The robot's four hold-down bolts pass through a 15 mm mild steel deck that is too thin to hold them. Design the piece under the deck that they screw into.

Measure from the centre of the bolt pattern and the deck's underside. The bolts are M16 on a 280 mm square. They come through 17.5 mm holes and end 22.5 mm below the underside. In the middle the deck has a 130 mm opening, through which a fitter reaches eighteen screws on a 102 mm circle; keep it free. Two frame tubes run past, one on each side, with their near faces 180 mm from the centre.

A hard stop of the arm puts an overturning moment of 4 kNm on the pattern. The platform is a welded and painted frame for indoor use. We build 300 a year.

Across the square, two bolts resist the moment at 280 mm, so each pulls 4,000 / (2 × 0.28) = 7.1 kN. When the arm stops facing a corner, one bolt resists it at the diagonal's 396 mm and pulls 4,000 / 0.396 = 10.1 kN. That is only 64 MPa on an M16 bolt's 157 mm². Tightening loads the thread far more, with about 80 kN at the torque for class 8.8. One plate for all four bolts also stiffens the deck around the opening, which four loose nuts wouldn't do.

I laser-cut it from S235, which welds readily to the deck. It is 20 mm thick, so an M16 thread gets 1.25 diameters of engagement and the bolt end shows 2.5 mm below. To strip, about 710 mm² of steel must shear at 0.6 × 360 MPa, which takes 153 kN, well over the 80 kN of tightening. At 340 mm square it leaves 30 mm from each thread's centre to the edge, and 10 mm to each tube. A welding torch doesn't fit into that gap, so the pad is welded to the deck before the tubes go on. The corners have a 10 mm radius.

The central hole repeats the deck's 130 mm. The lower edges, where the fitter's hands pass, are chamfered by 0.5 mm. The threads are cut after welding, since heat would shift them from the deck's holes.

CAD program (CadQuery, mm):

```python
"""Mounting pad.

The origin is the centre of its lower face, 20 mm below the deck's underside; z points up to the deck.
"""

import cadquery as cq

LEAD = 0.5  # break of the cut edges that a hand meets
PAD = 340
PAD_T = 20
PAD_R = 10
ACCESS_D = 130  # the fitter reaches the eighteen screws through it
BOLT_SQUARE = 280


pad = (
    cq.Workplane("XY")
    .box(PAD, PAD, PAD_T, centered=(True, True, False))
    .edges("|Z")
    .fillet(PAD_R)
    .faces(">Z")
    .workplane(origin=(0, 0, PAD_T))
    .hole(ACCESS_D)
    .faces("<Z")
    .edges()
    .chamfer(LEAD)
    .faces(">Z")
    .workplane(origin=(0, 0, PAD_T))
    .rarray(BOLT_SQUARE, BOLT_SQUARE, 2, 2)
    .hole(16)
)

result = pad
```
